One of these goes on each end of a motor's stator stack, to insulate it and guide the winding; 20,000 a year. The stack's end has 18 teeth, 5 mm wide, running out from a ring between radii 20.55 and 23.5 mm to tips at 38 mm, and at one end a flange 43 mm across lies on the ring's inner edge; each tooth gets 25 turns of 0.85 mm wire between radii 23.9 and 34.7 mm, piling up to 3.3 mm high at the outer end, and the winding may reach 130 °C. At one end a curved sheet and circuit board, 1.5 mm thick together, must be carried clear above the coils and located by three notches, 3.2 mm wide with their floors at radius 23.7 mm, 60° apart, while thin wires pass out between the teeth below it.

Heat and wire tension call for glass-filled nylon, PA6-GF30, injection moulded. Everything rises from a flat back, so a simple two-plate mould will do, and one shape serves both ends.

A ring of 43.6 mm bore clears the flange. From it 18 caps, 1.2 mm thick and as wide as the teeth, cover the steel under the coils, and their upper edges are rounded by 0.7 mm so that the enamel isn't bent over a corner.

Each cap has two fences, 1.1 mm thick. The outer one rises 2.3 mm from the back and stops the first turns from slipping off. The inner one rises 5.3 mm, while the coil reaches 1.2 + 3.3 = 4.5 mm, so a board resting on it clears the copper by 0.8 mm. The fences are 4.8 mm wide, and the gaps between them let the wires out. Three tongues, 2.4 mm wide and 2 mm high, enter the board's notches and stand 0.5 mm above it.

The part in CadQuery (millimetres):

```python
"""Coil former. Insulates one end of the stack. Its fences keep the turns on the teeth, and three tongues take the Hall board."""

from math import radians, tan
import cadquery as cq

TEETH = 18
TOOTH_W = 5
SLOT_FLOOR = 23.5
HALL_STEP = 60
FORMER_T, FORMER_ID, FORMER_EDGE_R, FENCE_T, PLASTIC_DRAFT = 1.2, 43.6, 0.7, 1.1, 0.6
INNER_FENCE, INNER_FENCE_H, OUTER_FENCE, OUTER_FENCE_H = 23.05, 5.3, 35.6, 2.3
TONGUE_W, TONGUE_H = 2.4, 2


def slope(degrees):
    return tan(radians(degrees))


tooth = (
    cq.Workplane("YZ", origin=(FORMER_ID / 2 + 0.3, 0, 0))
    .box(TOOTH_W, FORMER_T, OUTER_FENCE - FORMER_ID / 2 - 0.3, centered=(True, False, False))
    .edges("|X and >Z")
    .fillet(FORMER_EDGE_R)
)
for x, height in ((INNER_FENCE, INNER_FENCE_H), (OUTER_FENCE, OUTER_FENCE_H)):
    fence = (
        cq.Workplane("XY", origin=(x, 0, 0))
        .rect(FENCE_T, TOOTH_W - 0.2)
        .extrude(height, taper=PLASTIC_DRAFT)
    )
    tooth = tooth.union(fence)

former = cq.Workplane("XY").circle(SLOT_FLOOR - 0.1).circle(FORMER_ID / 2).extrude(FORMER_T)
for i in range(TEETH):
    former = former.union(tooth.rotate((0, 0, 0), (0, 0, 1), i * 360 / TEETH))

tongues = (
    cq.Workplane("XY", origin=(0, 0, INNER_FENCE_H))
    .polarArray(INNER_FENCE, -HALL_STEP, HALL_STEP, 3, fill=False)
    .rect(FENCE_T - 2 * INNER_FENCE_H * slope(PLASTIC_DRAFT), TONGUE_W)
    .extrude(TONGUE_H, taper=PLASTIC_DRAFT)
)

result = former.union(tongues)
```
